Two small belt pulleys in a robot's wrist drive have a flange on one side only. We need the piece that closes the open side and holds the pulley on its shaft.

The pulley is 22.2 mm over its teeth and has an 8 mm bore. The shaft ends 0.5 mm inside the pulley's face and has an M3 thread in its end; a button-head screw goes in there. The back of the belt lies on a 24.6 mm diameter. The belt tracks sideways only lightly, at up to 4,710 rpm.

The piece comes off whenever the belt is changed. It runs under a sealed cover. Quantity: 800 a year.

One flat disc can do both jobs: the screw pulls it against the pulley's face, and its edge keeps the belt on. A stamping tool is not worth making for 800 a year, so it is laser cut from 1 mm DC01 steel and zinc plated.

The diameter is 26 mm, 0.7 mm beyond the belt's back all round, so the belt cannot climb over it. The hole is 3.4 mm for the M3 screw.

The disc has to bridge the 8 mm bore, because the shaft ends 0.5 mm short of the face. Steel suits that better than a soft plastic disc, which would creep and let the screw go slack. Both faces are alike, so it cannot be fitted the wrong way round.

The part in CadQuery (millimetres):

```python
"""Small pulley washer."""

import cadquery as cq

CLEARANCE = {3: 3.4, 4: 4.5, 5: 5.5, 6: 6.6, 8: 9, 10: 11}
SERVO_100_END_SCREW = 3
SMALL_PULLEY_RIM = 26
SMALL_WASHER = 1


def washer_outline(rim, m):
    return cq.Workplane("XY").circle(rim / 2).circle(CLEARANCE[m] / 2)


washer = washer_outline(SMALL_PULLEY_RIM, SERVO_100_END_SCREW).extrude(SMALL_WASHER)

result = washer
```
